The rear end of a drone's body has to come off so that the pusher motor can be serviced. Design that end piece. Positions are measured aft from the cut edge of the body shell, and from the motor's axis.

- The shell at the cut is a smooth oval, 103 mm wide, reaching 52 mm above the axis and 68 mm below it; its wall is 1.5 mm.
- A bonded flange stands inside the shell and runs on to 8 mm aft. It has a pilot hole for a 2.2 mm tapping screw on each side, 5 mm aft and 5 mm above the axis.
- An 88 mm motor plate lies from 8 to 11 mm aft. The motor behind it is 58 mm in diameter and ends 77 mm aft.
- Cooling air must leave round the motor.
- Propeller blades sweep from 73 mm aft.
- Load: airflow and handling. Outdoors, -10 to 35 °C.
- 60 a year.

The piece must carry on the body's oval, clear the motor and let air out, and it bears almost no load. A double-curved shell at 60 a year doesn't justify a mould, so it is sintered in PA12 and painted.

The wall is 1.5 mm, the same as the shell's, so both surfaces run flush. The cowl starts 0.3 mm behind the shell's edge and slips 7.7 mm over the flange, which centres it. Two tapping screws hold it there. Their heads sit on small flats sunk 0.3 mm into the curved surface, so that they bear squarely.

From the oval the shell narrows to a 70 mm round end about the motor's axis. That leaves a ring about 4 mm wide round the 58 mm motor for the cooling air. It ends 65 mm aft, 8 mm short of the blades. Both ends are open, so loose powder falls out after printing.

CAD program (CadQuery, mm):

```python
"""Tail cowl. The end of the body (the pod) comes off for the screws of the motor plate (the firewall).

x to port, y aft, z up, from the aircraft's own origin: the shell's cut edge is at y = 435, the motor's axis at x = 0, z = 203."""

import math
import cadquery as cq

SEAM = 0.3  # gap round hatches and field joints
POD = ((-494, 6.5, 214.5, 221, 227.5, 2, 0), (-480, 15, 211, 221.5, 234, 2, 0), (-455, 26, 205, 222, 242, 2, 0), (-400, 46, 192, 224, 257, 2, 0), (-340, 63, 174, 225, 271, 2.1, 0), (-290, 73, 148, 226, 280, 2.5, 0.02),
       (-230, 80, 107, 226, 287, 3.2, 0.06), (-170, 83, 66, 226, 292, 4.4, 0.08), (-120, 84, 45, 226, 296, 5.6, 0.06), (-60, 84, 42, 226, 300, 6, 0.04), (10, 84, 42, 226, 304, 6, 0.03), (130, 84, 42, 226, 299, 6, 0.03),
       (220, 84, 42, 226, 294, 6, 0.03), (290, 81, 45, 224, 288, 5.6, 0.03), (350, 72, 72, 219, 277, 4, 0.03), (420, 55, 126, 211, 259, 2.6, 0.02), (500, 35, 168, 203, 238, 2, 0))
POD_WALL, KEEL_DRAFT = 1.5, 0.035
POD_END = 500
FIREWALL_Y = 443
COWL_Y = 435
THRUST_Z = 203
sin, cos = (lambda a, f=f: f(math.radians(a)) for f in (math.sin, math.cos))


def curve(table, x):
    """The row of a table at x, on curves through its rows that never overshoot them."""
    k = min(max(sum(r[0] <= x for r in table) - 1, 0), len(table) - 2)
    h = table[k + 1][0] - table[k][0]
    t = (x - table[k][0]) / h
    row = []
    for c in range(1, len(table[0])):
        rates = [(table[i + 1][c] - table[i][c]) / (table[i + 1][0] - table[i][0]) for i in (max(k - 1, 0), k, min(k + 1, len(table) - 2))]
        p, q = (2 * a * b / (a + b) if a * b > 0 else 0 for a, b in zip(rates, rates[1:]))
        row.append((1 + 2 * t) * (1 - t) ** 2 * table[k][c] + t * (1 - t) ** 2 * h * p + t * t * (3 - 2 * t) * table[k + 1][c] + t * t * (t - 1) * h * q)
    return row


def steps(a, b, count):
    return [a + (b - a) * k / count for k in range(count + 1)]


def superellipse(angle, fullness):
    c, s = cos(angle), sin(angle)
    r = (abs(c) ** fullness + abs(s) ** fullness) ** (-1 / fullness)
    return r * c, r * s


def evenly(point, count):
    """Angles from keel to crown at which point(angle) is evenly spaced."""
    fine = steps(-90, 90, 180)
    spots = [point(a) for a in fine]
    run = [0]
    for a, b in zip(spots, spots[1:]):
        run.append(run[-1] + math.dist(a, b))
    found = [(min(sum(r <= s for r in run) - 1, 179), s) for s in steps(0, run[-1], count)]
    return [fine[i] + (s - run[i]) / (run[i + 1] - run[i]) for i, s in found]


def skinned(rows):
    """A solid, symmetric about x = 0, through half sections that run from keel to crown at rising y."""
    half = cq.Face.makeSplineApprox(rows, tol=0.05, minDeg=3, maxDeg=3)
    faces = [half, half.mirror("YZ")]
    ends = [
        cq.Face.makeFromWires(cq.Wire.assembleEdges([sorted(f.Edges(), key=lambda e: e.Center().y)[k] for f in faces]))
        for k in (0, -1)
    ]
    return cq.Solid.makeSolid(cq.Shell.makeShell(faces + ends)).fix()


COVER_HOLE = 2.5


def pod_point(row, angle):
    w, keel, widest, crown, fullness, waist = row
    if angle > 0:
        return w * cos(angle), widest + (crown - widest) * sin(angle)
    u, v = superellipse(angle, fullness)
    return w * u * (1 - waist * sin(90 * min(-v / 0.6, 1)) ** 2), widest + (widest - keel) * v + KEEL_DRAFT * w * u * v * v


def pod_outline(y, inset=0.0, count=44):
    """Half a section from keel to crown as (x, z), moved in by inset square to the skin."""
    row, before, after = (curve(POD, y + dy) for dy in (0, -0.5, 0.5))
    points = []
    for angle in evenly(lambda a: pod_point(row, a), count):
        (x, z), a, b = (pod_point(row, min(max(angle + turn, -90), 90)) for turn in (0, -0.1, 0.1))
        nx, nz = (b[1] - a[1]) / math.dist(a, b), (a[0] - b[0]) / math.dist(a, b)
        p, q = pod_point(before, angle), pod_point(after, angle)
        move = inset * math.hypot(1, nx * (q[0] - p[0]) + nz * (q[1] - p[1]))
        points.append((x - move * nx if abs(angle) < 89.999 else 0, z - move * nz))
    return points


def pod_body(inset, front, rear):
    count = max(round((rear - front) / 9), 16)
    return skinned([[cq.Vector(x, y, z) for x, z in pod_outline(y, inset)] for y in steps(front, rear, count)])


def half_width(y, z, inset):
    points = pod_outline(y, inset, 88)
    (x0, z0), (x1, z1) = next(p for p in zip(points, points[1:]) if p[1][1] >= z)
    return x0 + (x1 - x0) * (z - z0) / (z1 - z0)


def on_starboard_side(y, z, sunk=-SEAM):
    """At the pod's skin, with z pointing out."""
    spot = lambda dy, dz: cq.Vector(-half_width(y + dy, z + dz, sunk), y + dy, z + dz)
    return cq.Plane(spot(0, 0), normal=(spot(0, 5) - spot(0, -5)).cross(spot(5, 0) - spot(-5, 0)))


cowl_screw = on_starboard_side(FIREWALL_Y - 3, THRUST_Z + 5, SEAM)
screw_holes = (
    cq.Workplane(cowl_screw)
    .circle(4.6 / 2)
    .extrude(3)
    .union(cq.Workplane(cowl_screw).workplane(offset=-5).circle(COVER_HOLE / 2).extrude(6))
    .mirror("YZ", union=True)
)

result = (
    cq.Workplane(obj=pod_body(0, COWL_Y + SEAM, POD_END))
    .cut(cq.Workplane(obj=pod_body(POD_WALL, COWL_Y - 8, POD_END + 8)))
    .cut(screw_holes)
)
```
